- Needed: 4,000 a year, one per actuator.
- Sits on a ball screw's journal behind its thread. It stops the ball nut at the end of the inward stroke, seats a steady bearing and passes thrust on to the parts behind.
- Datum: the screw's shoulder, 25 mm across, at z = 0; z runs rearward along the 20 mm journal.
- Ball nut: rear face 43 outside, 25.1 bore; it strikes at z = 0.
- Steady bearing: 25 × 37 × 7, from z = 8 to 15.
- Behind it, at z = 15, a hard spacer, 20.1 bore and 27.5 outside.
- A fixed casting begins at z = 5, with a hole about 32 mm wide round the axis.
- Load: 32 kN, as thrust from the shoulder or as a blow from the nut.
- Turns at 96 rpm in grease.

Thrust goes through this ring on every push, over small faces. If the bearing's ring takes no share, the rear face has 134 mm² and sees about 240 MPa at 32 kN. That rules out soft steel, so I turn it from quenched and tempered 42CrMo4 and oil it.

The stop is a flange 39 mm across and 4 mm thick. It gives the nut about 640 mm² to strike, 50 MPa, and clears the casting behind by 1 mm. Shear where the flange meets the body is 32,000 / (2π × 14 × 4) = 91 MPa.

Behind it the body drops to 28 mm, which passes the casting's hole and leaves a shoulder for the bearing's inner ring at z = 8. The bearing seat is 25.006 mm, a light press. Seat and 20 mm bore are turned in one holding, so the bearing runs true to the screw.

The part in build123d (millimetres):

```python
"""Stop collar."""

import math
from build123d import *

X_WALL = 41
B6805 = (25, 37, 7)
K5 = 0.006
JOURNAL = 20
X_COLLAR = 26


def turned(profile):
    """A solid of revolution about Z from (radius, z) corners."""
    with BuildPart(mode=Mode.PRIVATE) as part:
        with BuildSketch(Plane.XZ):
            Polygon(*profile, align=None)
        revolve(axis=Axis.Z)
    return part.part


def chamfered(corners):
    points = []
    for before, (r, z, *size), after in zip([corners[-1], *corners], corners, [*corners[1:], corners[0]]):
        for other in (before, after) if size else (None,):
            share = size[0] / math.dist((r, z), other[:2]) if size else 0
            points.append((r + (other[0] - r) * share, z + (other[1] - z) * share) if size else (r, z))
    return points


def revolved(corners):
    """A half section with its chamfers, revolved about Z."""
    return turned(chamfered(corners))


COLLAR_SECTION = [(JOURNAL / 2, 0, 0.3), (19.5, 0, 0.5), (19.5, 4, 0.5), (14, 4), (14, X_WALL - B6805[2] - X_COLLAR), (B6805[0] / 2 + K5 / 2, X_WALL - B6805[2] - X_COLLAR),
                  (B6805[0] / 2 + K5 / 2, X_WALL - X_COLLAR, 0.3), (JOURNAL / 2, X_WALL - X_COLLAR, 0.3)]

with BuildPart() as part:
    add(revolved(COLLAR_SECTION))

result = part.part
```
